Behind each end wall of our table football pitch we need a box that catches the ball and lets it drop. The ball is 40 mm, weighs 8 g and arrives at up to 3 m/s.

Measure from the back of the end wall, the top of the pitch board and the goal's centreline. The mouth in the 3 mm ABS wall is 200 mm wide and reaches 61 mm above the board. From 108 mm out, the wall has feet folded backwards, whose bends take up the lowest 6 mm. The board is cut away behind the mouth, and a 66 mm wide trough lies below, starting 9 mm behind the wall. The board itself ends 25 mm behind the wall. The trough's rim lies 14 mm below the top of the board and its closed end 16 mm below; at the other end the trough runs on under the side of the box and carries the ball away. A sloping deflector, 203.8 mm wide, will be fixed inside the box; its underside starts 62 mm up. The ball must not escape sideways or to the rear. Two goals a table make 200 a year.

Only a light ball hits this box, so it can be a single strip of 3 mm ABS, laser-cut and bent hot into a U with two ears. It needs no floor, because the ball has to fall, and no top of its own, since the deflector closes it.

Inside it is 204 mm wide: 2 mm clear of the mouth on each side, and a close fit for the deflector. The inside depth of 74 mm brings the rear wall over the far side of the trough, so a ball that runs down it lands in the trough.

The bends take 6 mm of the 24 mm ears; the other 18 mm lie flat on the back of the end wall and give a wide area for solvent cement, which suits ABS on ABS. They overlap the wall's feet, so the box is mounted 9 mm above the board, clear of the bends. Behind the board's edge the gap reaches down to the trough: 9 + 14 = 23 mm at its rim and 9 + 16 = 25 mm at its closed end. A 40 mm ball cannot pass any of these gaps. At 66 mm high the sides then reach 75 mm, above the start of the deflector.

CAD program (FreeCAD, mm):

```python
"""Goal. z = 0 is its lower edge, 9 mm above the top of the pitch board; y = 0 is the back of the end wall."""

import FreeCAD as App
import Part
from FreeCAD import Vector

WALL_T = 3
GOAL_W = 200
GOAL_H = 60
GOAL_DEPTH = 77


def upright_edges(shape, corners, height):
    """The upright edges at the corners (x, y) and their mirror images at -x."""
    middles = [Vector(side * x, y, height / 2) for x, y in corners for side in (-1, 1)]
    return [e for e in shape.Edges if any((e.CenterOfMass - m).Length < 1e-4 for m in middles)]


def hood(w, depth, ear, height, t=WALL_T):
    """A U that stands on a wall at y = 0 by two ears."""
    x = w / 2
    near = [(-x - ear, 0), (-x, 0), (-x, depth), (x, depth), (x, 0), (x + ear, 0)]
    far = [(x + ear, t), (x + t, t), (x + t, depth + t), (-x - t, depth + t), (-x - t, t), (-x - ear, t)]
    points = [Vector(px, py, 0) for px, py in near + far]
    sheet = Part.Face(Part.makePolygon(points + points[:1])).extrude(Vector(0, 0, height))

    # bends: inside radius t, outside radius 2 * t
    sheet = sheet.makeFillet(t, upright_edges(sheet, [(x + t, t), (x, depth)], height))
    return sheet.makeFillet(2 * t, upright_edges(sheet, [(x, 0), (x + t, depth + t)], height))


goal = hood(GOAL_W + 4, GOAL_DEPTH - WALL_T, 24, GOAL_H + 6)

result = goal
Part.show(result)
```
